Under the 3 mm sheet deck of an 800 mm mower, two cross stiffeners help to carry a 55 kg engine unit; at two a machine, 1,200 are needed a year. Each lies against the deck's underside, between two fore-and-aft ribs whose inner faces are 756 mm apart, and takes 270 N standing and three times that over bumps, shared between two points 174 mm either side of its middle. Blade bolts sweep past below, so nothing may hang more than 45 mm under the deck, where wet clippings and stones fly about.

Three times 270 N is 810 N, or 405 N at each point, and each point is 204 mm from the nearer rib. That gives 83 N m of bending. A flat bar on edge, 30 mm deep and 4 mm thick, has a modulus of 4 × 30² / 6 = 600 mm³ and would carry it alone at 138 MPa. The deck sheet welded along its top acts as a flange and lowers that.

The depth leaves 15 mm to the 45 mm limit. A folded channel would be stiffer, but it would make a pocket that packs with wet grass; a plain blade sheds it. The piece is a rectangle of S235, 756 mm long to meet both ribs, laser-cut with no holes or bends, and painted with the deck.

The model, in OpenSCAD:

```openscad
// Deck brace, drawn lying flat: the edge on y = 0 is welded to the deck's underside, and -y points down.

$fn = 96;

PLATE = 4;
RIM_HEIGHT = 30;
DECK_RIB_X = 380;

half = DECK_RIB_X - PLATE / 2;

translate([-half, -RIM_HEIGHT, 0])
    cube([2 * half, RIM_HEIGHT, PLATE]);
```
